Wanted: the door in front of the drives' breaker and the relay board in a robot's control cabinet. Zero is the lower hinge-side corner of the cabinet's front.

- Next to it: a fixed strip from 375 mm across, and another door from 286.5 mm up.
- The mouth has a flat frame, 19 mm wide, flush with the cabinet's front edge.
- A hollow seal, 10 wide and 21 high when free, is glued inside the door, 6 mm from its edge. It wants 2 to 3 mm of squeeze.
- Two hinges on the side, at heights 48 and 228. Each moving leaf has two holes for 4.2 mm tapping screws, 22 apart, 10 mm in front of the mouth.
- A snap-in latch for 1.5 mm sheet, 20 x 66 mm, centred at 337 across and 135 up.
- An M4 press-in earth stud inside the seal.

Dust and hands are the only loads. 400 a year.

The latch snaps into 1.5 mm sheet, so the door is 1.5 mm DC01, laser cut, bent to a tray and powder-coated. Flanges on all four sides stiffen it, and its corners are welded shut.

The tray is 373 x 283.5 mm, which leaves 2 mm to the strip and 3 mm to the door above. It is 19 mm deep and stops 1 mm before the mouth. From the inside of the skin to the frame is then 18.5 mm, and the 21 mm seal is squeezed by 2.5.

The hinge-side flange takes the moving leaves, with four 3.2 mm pilot holes for the tapping screws. No screw shows on the front. The latch's cut-out begins 26 mm from the free edge, so its body passes inside the 19 mm frame. The stud's 4 mm hole is at 40 across and 30 up, inside the seal.

The part in CadQuery (millimetres):

```python
"""Lower door, drawn where it stands in the robot's station. The brief's zero is at x = -922, y = -22, z = 155; across is +Y, up is +Z, and the front looks toward -X."""

import cadquery as cq

SHEET = 1.5
CAB_X = (-922, -488)
CAB_Y = (-22, 522)
CAB_Z = (155, 734)
DOOR = 19
STRIP_Y, DOOR_SPLIT = 352, 440
FRONT = CAB_X[0] - 1 - DOOR
PILOT = 3.2  # for 4.2 tapping screws
LEAF = 9.5

rim = FRONT + DOOR
y0, far = CAB_Y[0], STRIP_Y - 1
z0, z1 = CAB_Z[0], DOOR_SPLIT - 1.5
hinges = (383, 203)  # their heights
latch = (315, 290)  # y and z
pin = CAB_X[0] - 0.5
notch = 2 * SHEET + 0.5


def bent(plane, origin, v0, v1, length):
    """A panel at x = FRONT with two flanges that end at x = rim. Every bend has the inner radius SHEET."""
    r = 2 * SHEET
    return (
        cq.Workplane(plane, origin=origin)
        .moveTo(rim, v0)
        .lineTo(FRONT + r, v0)
        .tangentArcPoint((-r, r))
        .lineTo(FRONT, v1 - r)
        .tangentArcPoint((r, r))
        .lineTo(rim, v1)
        .lineTo(rim, v1 - SHEET)
        .lineTo(FRONT + r, v1 - SHEET)
        .tangentArcPoint((-SHEET, -SHEET))
        .lineTo(FRONT + SHEET, v0 + r)
        .tangentArcPoint((SHEET, -SHEET))
        .lineTo(rim, v0 + SHEET)
        .close()
        .extrude(length)
    )


# A panel with four flanges. Its corners are welded shut, and drawn as bent.
sides = bent("XY", (0, 0, z0 + notch), y0, far, z1 - z0 - 2 * notch)
ends = bent("XZ", (0, far - notch, 0), z0, z1, far - y0 - 2 * notch)
tray = sides.union(ends)

pilots = (
    cq.Workplane("XZ", origin=(0, y0, 0))
    .pushPoints([(pin - LEAF, z + up) for z in hinges for up in (-11, 11)])
    .circle(PILOT / 2)
    .extrude(2 * SHEET, both=True)
)

latch_hole = (
    cq.Workplane("YZ", origin=(FRONT, 0, 0))
    .center(*latch)
    .rect(20 - 2 * 3, 66 - 2 * 3)
    .offset2D(3)
    .extrude(3, both=True)
)

# A flush stud in the skin, inside the seal.
earth_hole = (
    cq.Workplane("YZ", origin=(FRONT, 0, 0))
    .center(y0 + 40, z0 + 30)
    .circle(4 / 2)
    .extrude(3, both=True)
)

result = tray.cut(pilots).cut(latch_hole).cut(earth_hole)
```
